- Holds a track motor inside a robot's hull, at right angles to the output shaft that it drives through mitre gears. One each side, ten a year.
- Datum: the output axis, where it crosses the inside of the side plate.
- A bearing housing with a 20 mm spigot comes through the plate. Its three M3 × 10 screws, on a 27 mm circle at 0, 100 and -100 degrees from the rear, reach 5.6 mm past the datum face.
- Motor: 22 mm diameter, axis 20.1 mm inboard at the same height, front face 21 mm behind the output axis. 12 mm pilot, three M2 threads 5 mm deep on an 18 mm circle, M2 × 8 screws.
- Gear tooth force up to 150 N. The gears need their axes held true.
- Room: 17 mm below the axis; a wall sloping 40 degrees from vertical, 15.2 mm away in front and below; 39 mm inboard.

Mitre gears run well only if both axes are held by the same piece, so the mount takes the bearing housing's spigot in its own 20 mm bore and the motor's pilot in a 12 mm one. The place of the hole in the hull sheet then has no say in the alignment.

It is an angle milled from 6061. The wall against the hull is 6 mm thick, which takes the 5.6 mm of M3 thread. The plate for the motor is 4 mm thick, so an M2 × 8 screw leaves 4 mm for the motor's 5 mm threads.

The height is 32 mm, 16 either side of the axis, and the front corners are cut off to clear the sloping wall. I cut both corners although only the lower one needs it. The piece is then symmetrical, and turned over it fits the other side, so one program serves left and right. The bore has a 0.5 mm lead-in for the spigot.

CAD program (CadQuery, mm):

```python
"""Motor mount. z = 0 on the inside of the hull; turned over, it serves the other side."""

from math import cos, radians, sin, tan
import cadquery as cq

CLEAR = {2: 2.2, 2.5: 2.7, 3: 3.4, 4: 4.3, 5: 5.3}
LEAD_IN = 0.5
SIDE_T = 1.9
HULL_W = 82
CHIN_LEAN = 40
WALL_Y = HULL_W / 2
INNER_Y = WALL_Y - SIDE_T
MOTOR_D = 22
MOTOR_PILOT = 12
MOTOR_PCD = 18
MOTOR_Y, MOTOR_X = 19, 21
MOUNT_H, MOUNT_FRONT, MOUNT_CORNER, MOUNT_WALL, MOUNT_PLATE = 32, 13, 9, 6, 4
MOUNT_AXIS = INNER_Y - MOTOR_Y
MOUNT_L = MOUNT_AXIS + MOTOR_D / 2 + 1
HOUSING_D = 20
HOUSING_PCD = 27
HOUSING_ANGLES = (0, 100, -100)


def polar(r, angle):
    return r * cos(radians(angle)), r * sin(radians(angle))


HOUSING_SCREWS = [polar(HOUSING_PCD / 2, angle) for angle in HOUSING_ANGLES]
MOTOR_SCREWS = [polar(MOTOR_PCD / 2, angle) for angle in (0, 120, 240)]


def mount_outline():
    knee = MOUNT_H / 2 - MOUNT_CORNER / tan(radians(CHIN_LEAN))
    half = [(MOTOR_X, MOUNT_H / 2), (MOUNT_CORNER - MOUNT_FRONT, MOUNT_H / 2), (-MOUNT_FRONT, knee)]
    return half + [(x, -y) for x, y in half[::-1]]


MOUNT_FACE = cq.Plane(origin=(MOTOR_X, 0, -MOUNT_AXIS), xDir=(0, 0, -1), normal=(1, 0, 0))

pocket = cq.Workplane(
    origin=(MOTOR_X - MOUNT_PLATE - 2 * MOUNT_H, 0, -MOUNT_WALL - MOUNT_L)
).box(2 * MOUNT_H, MOUNT_H, MOUNT_L, centered=(False, True, False))

mount = (
    cq.Workplane("XY")
    .polyline(mount_outline())
    .close()
    .extrude(-MOUNT_L)
    .edges("|Z")
    .edges("not >X")
    .fillet(3)
    .cut(pocket)
    .pushPoints([(0, 0)])
    .cskHole(HOUSING_D, HOUSING_D + 2 * LEAD_IN, 90)
    .pushPoints(HOUSING_SCREWS)
    .hole(3)
    .copyWorkplane(cq.Workplane(MOUNT_FACE))
    .pushPoints([(0, 0)])
    .hole(MOTOR_PILOT, MOUNT_PLATE)
    .pushPoints(MOTOR_SCREWS)
    .hole(CLEAR[2], MOUNT_PLATE)
)

result = mount
```
